A gas lock moves one capsule at a time (up to 6 × 12 mm) from a loading port to a reactor. This part carries it, and must keep room air from the reactor at every point of its travel.

Distances are along the bore from the loading port's axis, positive towards the reactor port:
- Bore: 20 H8, ground stainless, from −16 to 61; end cap at 64, with a 2 mm vent to the room.
- Loading port 8.4 above at 0; reactor port 9.4 below at 25. Stroke 25.
- The bore is relieved 0.35 deep from −5.2 to 5.2 and from 19.3 to 30.7.
- Helium purge: three 1 mm holes in the bore's floor, at −0.8, 1 and 2.8, blow up towards the loading port.
- Drive, at the loading position: socket 12.3 bore, mouth at −18, 10.5 deep, with a 3 mm cross pin at −23 parallel to the ports. It may be 0.15 out of line.
- Force: 108 N out, 91 N back.

60 a year.

Sealing at every position sets the ring spacing. The plain land between the reliefs is just over 14 mm, so I put a ring 6.5 mm each side of the passage, 13 mm apart: one is on the land before the other leaves. A third at 32 mm clears the reactor port's relief at the start and is still in the bore at 57 mm after the stroke.

The grooves are 2.3 mm wide on 17 mm roots. A 1.78 mm cord in the 1.5 mm gap is squeezed 16% and stands free in the reliefs.

The body is turned from phosphor bronze, which runs in stainless without galling, at 19.96 mm diameter. An 8.8 mm cross passage takes the capsule and is wider than the port above. It goes right through, so that the purge from below sweeps out the 1.2 mL of room air it would otherwise carry to the reactor.

The 12 mm tail floats 0.15 mm each way in the socket, and its 3.3 mm cross hole gives the pin the same play. The pin sees 108/(2 × 7.1) = 8 MPa.

CAD program (OpenSCAD, mm):

```openscad
// Lock piston.

$fn = 96;

SLIP = 0.04;  // off the shaft, for running and locating fits
LEAD = 0.5;  // lead-in chamfer
WELLS = 66;
WELL_R = 95;
STEP = 360 / WELLS;
INLET_Y = WELL_R * sin(2 * STEP);
PASSAGE_D = 8.8;
PISTON_D = 20;
PISTON_FRONT = 36;
TAIL_D = 12;
TAIL_L = 10;
RINGS = [-6.5, 6.5, 32];
RING_GROOVE_D = 17;
RING_GROOVE_W = 2.3;  // ahead of the passage; 3% stretch, 15% squeeze
CROSSHEAD_Y = 36;
CROSSHEAD_PLAY = 0.2;
CROSS_PIN_Y = 5;
CROSS_HOLE_D = 3.3;
FIT = 2 * LEAD;
PISTON_BACK = INLET_Y - CROSSHEAD_Y + CROSSHEAD_PLAY;
// (diameter, z) along the outside
PISTON_OUT = [
    [TAIL_D - FIT, PISTON_BACK - TAIL_L],
    [TAIL_D, PISTON_BACK - TAIL_L + LEAD],
    [TAIL_D, PISTON_BACK],
    [PISTON_D - SLIP - FIT, PISTON_BACK],
    [PISTON_D - SLIP, PISTON_BACK + LEAD],
    [PISTON_D - SLIP, PISTON_FRONT - 1.5],
    [PISTON_D - SLIP - FIT, PISTON_FRONT]
];
CROSS_HOLE_Z = INLET_Y - CROSSHEAD_Y - CROSS_PIN_Y;
eps = 0.5;

// A turned piece, from its outside contour to the axis.
module turned(outside) {
    rotate_extrude()
        polygon([
            [0, outside[0][1]],
            for (p = outside) [p[0] / 2, p[1]],
            [0, outside[len(outside) - 1][1]]
        ]);
}

module groove(root_d, outer_d, z, width) {
    rotate_extrude()
        translate([root_d / 2, z])
            square([(outer_d + 1 - root_d) / 2, width]);
}

// A hole along y, right through a shaft of diameter shaft_d.
module cross_bore(d, shaft_d, z) {
    translate([0, 0, z])
        rotate([-90, 0, 0])
            cylinder(d = d, h = shaft_d + 2 * eps, center = true);
}

difference() {
    turned(PISTON_OUT);  // bronze in the stainless sleeve, 20 H8/f7
    for (z = RINGS)
        groove(RING_GROOVE_D, PISTON_D, z - RING_GROOVE_W / 2, RING_GROOVE_W);
    cross_bore(PASSAGE_D, PISTON_D, 0);
    cross_bore(CROSS_HOLE_D, TAIL_D, CROSS_HOLE_Z);
}
```
